Design the piece that carries a robot's carriage plate on the guide blocks of one rail. Datum: block tops z = 0, rail centre x = 0, carriage middle y = 0.

Two blocks, 48 wide and 84 long, sit at y = ±105, each with four M6 threads on a 35 mm square. The plate's underside is at z = 50, and its M6 screws run down into the blocks. At both ends, y = ±157.5, a steel plate 90 × 50 mm, centred at z = 25, meets a buffer with 850 N on average. Its M5 holes are at x = ±17.5, 19 above and below its centre. A switch flag lies against the plane x = -45, with M4 screws at y = ±60, z = -24. The beam below is 45 wide, its top at z = -40.

Load: 1.4 kN down or 0.7 kN up. Dry shop. Two rails per robot, 6,000 pieces a year.

The section is the same from end to end, and 6,000 pieces of 315 mm make 1.9 km a year, so an extrusion die pays. I use 6063-T6, sawn to length and black anodised.

The box is 90 wide and 50 high, which matches the end plates. Two 12 mm webs stand right over the block threads, at x = ±17.5, so the long screws clamp solid metal. Their 6.6 mm holes leave 2.7 mm on each side. The rest is hollow, with 6 mm walls. The M5 end threads sit where webs meet floor and roof, and stop short of the block screws.

Skirts 6 mm thick hang to z = -36, 4 mm above the level of the beam's top. One carries the flag. With a skirt on both sides the section is symmetrical, and one piece, turned round, serves either rail. Seat and top are milled parallel, so that the plate lies flat on both saddles.

CAD program (CadQuery, mm):

```python
"""Saddle."""

import cadquery as cq

PITCH = {5: 0.8}
CLEAR = {6: 6.6}
BLOCK_HOLES, BLOCK_Y = 35, 105
SADDLE_W, SADDLE_H, SADDLE_SKIRT, SADDLE_WALL = 90, 50, 36, 6
CARRIAGE_LENGTH = 315
STRIKER_SCREWS = 38
FLAG_SCREWS = 120

w, t, web = SADDLE_W / 2, SADDLE_WALL, BLOCK_HOLES / 2

# Its top and the blocks' seat are milled parallel.
side = [(w - t, 0), (w - t, -SADDLE_SKIRT), (w, -SADDLE_SKIRT), (w, SADDLE_H)]
saddle = (
    cq.Workplane("XZ")
    .polyline(side + [(-x, z) for x, z in side[::-1]])
    .close()
    .extrude(CARRIAGE_LENGTH / 2, both=True)
)
saddle = saddle.edges("|Y and <Z").chamfer(1)
saddle = saddle.edges("|Y and >Z").chamfer(1.5)

# hollows between the webs
for a, b in ((t - w, -web - t), (t - web, web - t), (web + t, w - t)):
    hollow = (
        cq.Workplane("XY", origin=((a + b) / 2, 0, SADDLE_H / 2))
        .box(b - a, CARRIAGE_LENGTH, SADDLE_H - 2 * t)
        .edges("|Y")
        .chamfer(2)
    )
    saddle = saddle.cut(hollow)

# the blocks' bolts, down through the webs
for way in (-1, 1):
    bolts = (
        cq.Workplane("XY", origin=(0, way * BLOCK_Y, SADDLE_H))
        .rarray(BLOCK_HOLES, BLOCK_HOLES, 2, 2)
        .circle(CLEAR[6] / 2)
        .extrude(-SADDLE_H)
    )
    saddle = saddle.cut(bolts)

# the flag's M4 screws, in one skirt
flag = (
    cq.Workplane("YZ", origin=(-w, 0, 12 - SADDLE_SKIRT))
    .pushPoints([(-FLAG_SCREWS / 2, 0), (FLAG_SCREWS / 2, 0)])
    .circle(4 / 2)
    .extrude(SADDLE_WALL)
)
saddle = saddle.cut(flag)

# the strikers' M5 screws, in both ends: thread, then tapping drill
for way in (-1, 1):
    for d, depth in ((5, 13), (5 - PITCH[5], 13 + 3 * PITCH[5])):
        screws = (
            cq.Workplane("XZ", origin=(0, way * CARRIAGE_LENGTH / 2, SADDLE_H / 2))
            .rarray(BLOCK_HOLES, STRIKER_SCREWS, 2, 2)
            .circle(d / 2)
            .extrude(way * depth)
        )
        saddle = saddle.cut(screws)

result = saddle
```
